Background: a small 24 V DC relay has one electromagnet. This part carries the flux through its coil and attracts a hinged armature.

Distances run forward along the coil's axis from the yoke's inner face.

- Yoke: 1.5 mm sheet with a 3 mm hole, countersunk at 90° to 4 mm on its outer face. The case wall is only 0.15 mm behind that face.
- Bobbin: fills 0 to 14.1 mm and must be held against the yoke. Its bore is 4.4 mm at the front and 4.15 mm at the yoke.
- Armature: when closed, its face lies at 14.8 mm. Leave 0.1 mm of air.
- A 1.2 mm plastic pip on the armature lands 3.7 mm off the axis, with up to 4 N in a hand test.
- Stay within 11 mm diameter at the front, clear of the armature's stake heads.
- The coil gives 227 ampere-turns. Yoke and armature have at least 12.7 mm² of section.
- Quantity: 2,000,000 a year.

The core has to carry flux, hold the bobbin and give the armature's pip a landing, all in one cheap piece. Cold heading suits this: C10C wire upsets easily, wastes almost nothing and becomes magnetically soft when annealed. Nickel, 5 µm thick, protects it.

The shank is 4 mm across, which gives π × 2² = 12.6 mm² and matches the rest of the iron. It still passes the 4.15 mm end of the bore.

The 8 mm head has four times the shank's area, so the open air gap resists the flux a quarter as much. It also overlaps the bobbin's 4.4 mm bore by 1.8 mm all round and reaches under most of the pip. Its thickness is what remains in front of the bobbin: 14.8 − 0.1 − 14.1 = 0.6 mm.

At the other end a 3 mm tenon leaves a shoulder that bears on the yoke. The tenon is 0.2 mm too long before riveting. That metal fills the countersink, so the rivet ends flush and clears the case wall.

The part in CadQuery (millimetres):

```python
"""Core. Along Z from the shoulder that bears on the yoke."""

import cadquery as cq

IRON = 1.5
YOKE_Y = 10.7
HINGE_Y = -4.1
RESIDUAL = 0.1
CORE_D = 4
POLE_D = 8
POLE_H = 0.6
TENON_D = 3
RIVET_D = 4
RIVET_STOCK = 0.2
BOBBIN_L = YOKE_Y - HINGE_Y - RESIDUAL - POLE_H

blank = False

core = (
    cq.Workplane("XY", origin=(0, 0, BOBBIN_L))
    .circle(POLE_D / 2)
    .extrude(POLE_H)
    .union(cq.Workplane("XY").circle(CORE_D / 2).extrude(BOBBIN_L))
    .union(cq.Workplane("XY").circle(TENON_D / 2).extrude(-IRON))
)
if blank:
    core = core.union(cq.Workplane("XY", origin=(0, 0, -IRON)).circle(TENON_D / 2).extrude(-RIVET_STOCK))
else:  # riveted flush
    core = core.union(
        cq.Workplane(
            obj=cq.Solid.makeCone(RIVET_D / 2, TENON_D / 2, (RIVET_D - TENON_D) / 2, pnt=cq.Vector(0, 0, -IRON))
        )
    )

result = core
```
